- Job: the red eye band of a white toy robot. The colour must not chip or wear off.
- Datum: centre of the head; y to the rear, z up; mm.
- Head shell: outside 17.5 in radius across x and z, 18.7 deep in y, wall 1.4. It is fitted from the inside, before the head is closed.
- Window: its edge lies 0.1 outside this half outline (x, z), mirrored at x 0: 2.9, −8.1; 4.4, −9.5; 10, −9.9; 13.6, −4.6 (rounded, radius 9); 13.2, 1.7; 6.8, 5.3; 6, 4.5.
- Behind: the rear shell has two pins, 2.0 × 3 long, pointing forward from y 0 at x ±7, z −3, on stems 3 across.
- Load: a child's thumbs, and falls of 850 mm. It must not come out.
- Quantity: 300,000 a year.

I mould the visor in red ABS, so the colour goes right through. Glue or snap hooks would add work or weak points. Since the head closes behind it, it can simply be trapped.

A flange 1.1 mm thick lies behind the window's edge with 0.05 mm to spare, so the visor cannot come out forward. Two posts, 4 mm across, reach back to the parting and stop on the stems of the rear shell. The pins there enter the posts and locate them.

The posts are bored 2.1 mm wide and 14.5 mm deep. That leaves walls of about 1 mm over most of their length, where solid posts would cool slowly. Bores only 12 mm deep would leave the last 3 mm behind the face solid, over 4 mm thick in all against a face of 1.55 mm, and would draw a sink mark into the front of the eye band at each post. At 14.5 mm, the plastic in front of them is about 1.4 mm thick at the thinnest point and 2.3 mm at the thickest.

The face follows the head's curve 0.15 mm below its skin, and is 1.55 mm thick in the middle. The flange is cut flat at x ±14.1, which gives the gate a place out of sight.

The model, in build123d:

```python
"""Visor. Its flange lies behind the window's edge, and two posts reach back to the rear shell's dowels."""

import math
from functools import cache
from itertools import pairwise
from build123d import *

FRONT = -1
WALL = 1.4
DRAFT = 1.5
BORE_DRAFT = 0.6
GAP = 0.1  # the posts' bores are so much wider than the pins
HEAD_R = 17.5
HEAD_DEPTH = 18.7
VISOR = [(2.9, -8.1, 0.5), (4.4, -9.5, 0.5), (10, -9.9, 0.8), (13.6, -4.6, 9), (13.2, 1.7, 0.8), (6.8, 5.3, 0.3), (6, 4.5, 0.3)]
VISOR_FLANGE, VISOR_BACK, VISOR_X = 1.1, 7, 14.1  # its flange's width, back face and flat ends
DOWEL_D = 2
POST_D = 4
VISOR_DOWELS = [(-7, 0, -3), (7, 0, -3)]


def both(half):
    """A whole outline from its half at +x."""
    return [*half, *((-x, z, r) for x, z, r in reversed(half))]


def outline(corners, grow=0):
    """A face through corners (x, y, radius), given anticlockwise, and moved out by grow."""
    bends = []
    for a, b, c in zip([corners[-1], *corners], corners, [*corners[1:], corners[0]]):
        u, v = (Vector(b[:2]) - Vector(a[:2])).normalized(), (Vector(c[:2]) - Vector(b[:2])).normalized()
        corner = Vector(b[:2]) + Vector(u.Y + v.Y, -u.X - v.X) * (grow / (1 + u.dot(v)))
        radius = b[2] and max(b[2] + (grow if u.cross(v).Z > 0 else -grow), 0.2)
        turn = math.acos(min(u.dot(v), 1)) / 2
        back = radius * math.tan(turn)
        bends.append([corner - u * back, corner + (v - u).normalized() * (radius / math.cos(turn) - radius), corner + v * back] if radius else [corner])
    edges = []
    for bend, following in pairwise([*bends, bends[0]]):
        edges += [Edge.make_three_point_arc(*bend)] if len(bend) == 3 else []
        edges.append(Edge.make_line(bend[-1], following[0]))
    return Face(Wire(edges))


def prism(corners, side, start, end, grow=0, true_at=0, draft=DRAFT):
    """A front outline drawn from one depth to another on that side; it narrows outward by draft."""
    slope = math.tan(math.radians(draft))
    with BuildPart() as drawn:
        loft([Plane.XZ.offset(-side * depth) * outline(corners, grow - slope * (depth - true_at)) for depth in (start, end)], ruled=True)
    return drawn.part


def common(a, b):
    with BuildPart() as shared:
        add(a)
        add(b, mode=Mode.INTERSECT)
    return shared.part


def rod(at, way, d, length, draft=0):
    """A pin, boss or bore from a point; it widens along its way by draft."""
    wide = d + 2 * length * math.tan(math.radians(draft))
    plane = Plane(at, z_dir=way)
    return Solid.make_cone(d / 2, wide / 2, length, plane) if draft else Solid.make_cylinder(d / 2, length, plane)


@cache
def ball(side, inset=0):
    """Half of the helmet's ball."""
    with BuildPart() as helmet:
        with BuildSketch(Plane.YZ):
            Ellipse(HEAD_DEPTH - inset, HEAD_R - inset)
            with Locations((side * HEAD_DEPTH, -HEAD_R)):
                Rectangle(2 * HEAD_DEPTH, 2 * HEAD_R, mode=Mode.INTERSECT)
        revolve(axis=Axis.Y)
    return helmet.part


def visor_patch(grow, start=5):
    return prism(both(VISOR), FRONT, start, 22, grow, draft=0)


posts = [rod(at, (0, -1, 0), POST_D, 20, BORE_DRAFT) for at in VISOR_DOWELS]
with BuildPart() as visor:
    add(common(visor_patch(0, VISOR_BACK), ball(FRONT, 0.15)))
    add(common(visor_patch(VISOR_FLANGE, VISOR_BACK), ball(FRONT, WALL + 0.05)))
    Box(2 * VISOR_X, 2 * HEAD_DEPTH, 2 * HEAD_R, mode=Mode.INTERSECT)
    add(ball(FRONT, WALL + 1.15), mode=Mode.SUBTRACT)
    add(common(visor_patch(-1.1), ball(FRONT, WALL + 0.3)), mode=Mode.SUBTRACT)
    add([common(post, ball(FRONT, WALL / 2)) for post in posts])
    add([rod(at, (0, -1, 0), DOWEL_D + GAP, 14.5, -BORE_DRAFT) for at in VISOR_DOWELS], mode=Mode.SUBTRACT)  # right up to the face, which a solid end would sink

result = visor.part
```
